The cable plug on our motor needs a lid that keeps the lead in when somebody pulls it, with up to 50 N.

Datum: middle of the plug's underside, x to the rear, z up. The lid lies on the plug body's bed, which slopes at 32° and rises from z = 1.1 at x = -10 to a ridge at x = 4.9. The body is 25 mm wide. In front, up to x = -4.6, two cheeks leave 18.4 mm between them. Two M2 x 10 screws at x = -1.5, y = ±8 go down through lid and body. Their 4 mm heads must seat at z = 7.5, and the body has level half-round seats, 6.1 mm across, at z = 6.4, on the uphill side of the screws' axes.

The lead is 5 mm thick and leaves square to the slope, through the bed at x = -1.2. A crimp ring of 7 mm sits on it just beneath the lid.

Dust and water jets; 100,000 a year. The connector insert under the lid is potted into the body and seals the lead, so the lid itself need not be tight.

Pulling the lead brings its crimp ring up against the lid, so the opening must pass 5 mm and stop 7 mm. It is 5.4 mm wide, which catches the ring by about 0.7 mm on each side. Lengthwise it is 7.8 mm, because the lead slants through a hole that is moulded upright. That way the tool needs no slide.

The lid is a 3 mm plate of PBT-GF30 V0, 15 mm long on the slope. An 18 mm tongue fits between the cheeks, and behind them the plate widens to 25 mm.

On a slope, screws would drive the lid downhill. Level pads, 6 mm across at the top and a little less below, therefore reach down into the body's seats; only their uphill halves stand out below the plate. The heads sit in counterbores at z = 7.5, with 1.1 mm of plastic under them. The two screws share the 50 N, 25 N each.

The part in CadQuery (millimetres):

```python
"""Encoder plug cap."""

import math
import cadquery as cq

DRAFT = 1
PLUG_L = 20
PLUG_W = 25
PLUG_FRONT_H = 4.6
PLUG_REAR_H = 10.4
SLOPE, CAP_T, CAP_L, TONGUE_W, CHEEK_L, CHEEK_R, SEAM = 32, 3, 15, 18, 5.4, 2, 0.2
PLUG_SCREW_POINTS, PLUG_SCREW_SEAT, CAP_PAD_D = [(-1.5, -8), (-1.5, 8)], 7.5, 6
CAP_WINDOW_X = -2.1
CAP_WINDOW = (7.8, 5.4)


def tan(degrees):
    return math.tan(math.radians(degrees))


def outline(points):
    """A closed polygon on XZ; its points are (x, z)."""
    return cq.Workplane("XZ").polyline(points).close()


PLUG_FRONT = -PLUG_L / 2
CAP_DROP = CAP_T / math.cos(math.radians(SLOPE))  # the cap's thickness, measured upright


def slope_at(x, drop=0):
    """A point on the plug's sloping top, or so far below it."""
    return x, PLUG_FRONT_H - drop + (x - PLUG_FRONT) * tan(SLOPE)


CAP_PAD_Z = slope_at(PLUG_SCREW_POINTS[0][0], CAP_DROP)[1]


def cap_plan():
    """The cap seen from above: a tongue between the body's two rounded cheeks, and two wings behind them."""
    wing, tongue = PLUG_FRONT + CHEEK_L + SEAM, TONGUE_W / 2
    return (
        cq.Workplane("XY")
        .moveTo(PLUG_FRONT, -tongue)
        .lineTo(wing - CHEEK_R, -tongue)
        .tangentArcPoint((wing, -tongue - CHEEK_R), relative=False)
        .lineTo(wing, -PLUG_W / 2)
        .lineTo(PLUG_L, -PLUG_W / 2)
        .lineTo(PLUG_L, PLUG_W / 2)
        .lineTo(wing, PLUG_W / 2)
        .lineTo(wing, tongue + CHEEK_R)
        .tangentArcPoint((wing - CHEEK_R, tongue), relative=False)
        .lineTo(PLUG_FRONT, tongue)
        .close()
    )


def cones(r1, r2, height, z):
    """An upright cone at each screw, standing at height z."""
    cone = cq.Solid.makeCone(r1, r2, height)
    return (
        cq.Workplane("XY", origin=(0, 0, z))
        .pushPoints(PLUG_SCREW_POINTS)
        .eachpoint(lambda loc: cone.moved(loc), useLocalCoordinates=True)
    )


end = PLUG_FRONT + CAP_L * math.cos(math.radians(SLOPE))
heel = end + CAP_T * math.sin(math.radians(SLOPE))
cap = outline(
    [slope_at(PLUG_FRONT, CAP_DROP), slope_at(heel, CAP_DROP), slope_at(end), slope_at(PLUG_FRONT)]
).extrude(PLUG_W, both=True)

# level pads under the screws
pads = (
    outline([slope_at(PLUG_FRONT, 1), slope_at(heel, 1), (heel, 0), (PLUG_FRONT, 0)])
    .extrude(PLUG_W, both=True)
    .intersect(cones(CAP_PAD_D / 2 - 0.1, CAP_PAD_D / 2, 2.5, CAP_PAD_Z))
)
cap = cap.union(pads).intersect(cap_plan().extrude(2 * PLUG_REAR_H, taper=DRAFT))

screw_holes = (
    cq.Workplane("XY", origin=(0, 0, PLUG_SCREW_SEAT))
    .pushPoints(PLUG_SCREW_POINTS)
    .circle(1.15)
    .extrude(3, both=True)
)
cap = cap.cut(cones(2.1, 2.25, 6, PLUG_SCREW_SEAT)).cut(screw_holes)

# the lead leaves through it, slanting forward
window = (
    cq.Sketch()
    .rect(*CAP_WINDOW)
    .vertices("<X")
    .fillet(CAP_WINDOW[1] / 2 - 0.3)
    .reset()
    .vertices(">X")
    .fillet(1)
    .reset()
)
cap = cap.cut(
    cq.Workplane("XY", origin=(CAP_WINDOW_X, 0, 3))
    .placeSketch(window)
    .extrude(PLUG_REAR_H, taper=-DRAFT)
)

result = cap
```
